Where a 9 mm data cable enters its metal plug, this piece grips the jacket and the braid folded back over it, and hands a 90 N pull and any twist to the plug's shell. The shell traps it between two faces 7.15 mm apart, each with a 9.15 mm round hole for the cable, and its seat can be cast to suit the outside shape; the next cable's axis is 11.6 mm away, and at least 1.5 mm of shell must stand between the two seats. It also connects the braid to a conductive pad that presses on it, in dry air up to 60 °C, and 600,000 are used a year.

A round sleeve would hold the pull but could spin in its seat, so the crimped shape is a hexagon, 9.5 mm across flats. With flats facing the neighbouring cables, 11.6 - 9.5 leaves 2.1 mm for seat play and shell. The corners reach about 10.7 mm across, well over the 9.15 mm hole, and do most of the bearing on the shell.

I cut it from brass tube, which is soft enough to crimp and conducts, and tin it for a lasting contact with braid and pad. The wall is 0.5 mm, so the bore closes to 8.5 mm across flats and sinks six flats into the 9 mm cable. Those flats carry the twist. A length of 7 mm fills the space between the shell's faces with 0.15 mm to spare. The corners are rounded, 1.0 mm outside and 0.5 mm inside, as a tube wall bends in the die.

The model, in OpenSCAD:

```openscad
// Ferrule.

$fn = 96;

FERRULE_AF = 9.5;
FERRULE_WALL = 0.5;
FERRULE_L = 7;

// Hexagon by width across flats, corners on the x axis, rounded with radius r
module hexagon(af, r) {
    offset(r = r)
        offset(delta = -r)
            circle(d = af / cos(30), $fn = 6);
}

module bore() {
    hexagon(FERRULE_AF - 2 * FERRULE_WALL, FERRULE_WALL);
}

module ferrule() {
    linear_extrude(height = FERRULE_L)
        difference() {
            hexagon(FERRULE_AF, 2 * FERRULE_WALL);
            bore();
        }
}

ferrule();
```
